Each arm of a spraying drone carries a nozzle on a rod. For transport the rod folds up under the arm, and this part steadies it there. In flight it also guides the liquid hose.

- Datum: the axis of the arm, a carbon tube 40 mm across, which must not be drilled here.
- The folded rod, 16 mm across, lies parallel to the tube, 66 mm below its axis. It swings up from below, with an 8 mm hose tied along its underside.
- Another 8 mm hose runs along the arm, 38 mm below the axis.
- Propeller blades pass about 90 mm above the axis.
- Load: rod and nozzle weigh 0.27 kg, so 8 N sideways at 3 g. A friction joint elsewhere keeps the rod up.
- Rain, sun and spray chemicals; 800 a year.

With a load of only 8 N and 800 pieces a year, a small moulding in glass-filled nylon does all three jobs in one 8 mm thick piece.

A slit ring grips the tube without a hole in it. It is bored to 40.1 mm after moulding, since the clamp needs a truer seat than the mould gives, and an M3 screw closes two ears on top. Below, a stem carries an eye of about 10 mm for the 8 mm hose, 38 mm under the axis.

The stem ends in a fork, open downward, 16.3 mm wide for the 16 mm rod. Its prongs reach 10 mm past the rod's axis, and the hose tied under the rod fits between them. Ring, eye and prongs are all about 3 mm thick, and a slot cores the stem, so the moulding cools evenly. The sides have 0.6 degrees of draft.

CAD program (build123d, mm):

```python
"""Rod hanger."""

from build123d import *

TUBE_D = 40
TUBE_CLAMP = 40.1
CLEAR_M3 = 3.4
HANGER_T = 8
HANGER_EARS = 10
HANGER_SCREW_Y = 26.5
HOSE_AT = (0, -38)
KNUCKLE_Z = -66
ROD_D = 16


def across(x, y, z, way):
    """A place whose z points along way."""
    return Location(Plane((x, y, z), z_dir=way))


def rounded(points):
    """A closed outline through (x, y) or (x, y, corner radius)."""
    with BuildSketch(mode=Mode.PRIVATE) as sketch:
        turn = sum(a[0] * b[1] - a[1] * b[0] for a, b in zip(points, [*points[1:], points[0]]))
        Polygon(*[p[:2] for p in (points if turn > 0 else points[::-1])], align=None)
        for x, y, radius in (p for p in points if len(p) > 2):
            fillet(sketch.vertices().sort_by_distance((x, y, 0))[0], radius)
    return sketch.sketch


def mirrored(half):
    """The right half of an outline, and its mirror image."""
    return [*half, *[(-p[0], *p[1:]) for p in half[::-1] if p[0]]]


def rod_hanger_blank():
    """A slit ring on the arm, with an eye for the hose and a fork for the folded rod; the tube's axis is z, down is -y."""
    with BuildPart(mode=Mode.PRIVATE) as part:
        with BuildSketch(Plane.XY.offset(HANGER_T / 2)):
            Circle(TUBE_D / 2 + 3)
            add(rounded(mirrored([(5, -10), (5, KNUCKLE_Z + 11), (ROD_D / 2 + 3.5, KNUCKLE_Z + 5, 6), (ROD_D / 2 + 3.5, KNUCKLE_Z - 10, 2)])))
            with Locations(HOSE_AT):
                Circle(8)
            with Locations((0, HANGER_SCREW_Y - 4)):
                RectangleRounded(HANGER_EARS, 17, 2)
                Rectangle(2, 20, mode=Mode.SUBTRACT)
            Circle(TUBE_D / 2 - 0.3, mode=Mode.SUBTRACT)
            with Locations((0, KNUCKLE_Z - 12)):
                SlotCenterToCenter(24, ROD_D + 0.3, rotation=90, mode=Mode.SUBTRACT)
        extrude(amount=-HANGER_T, taper=0.6)
        with BuildSketch(Plane.XY.offset(-HANGER_T / 2)):
            with Locations(HOSE_AT):
                Circle(5.1)
            SlotCenterPoint((0, -39), (0, -52), 5)
        extrude(amount=HANGER_T, taper=0.6, mode=Mode.SUBTRACT)
    return part.part


with BuildPart() as part:
    add(rod_hanger_blank())
    Hole(TUBE_CLAMP / 2)
    with Locations(across(0, HANGER_SCREW_Y, 0, (1, 0, 0))):
        Cylinder(CLEAR_M3 / 2, HANGER_EARS, mode=Mode.SUBTRACT)

result = part.part
```
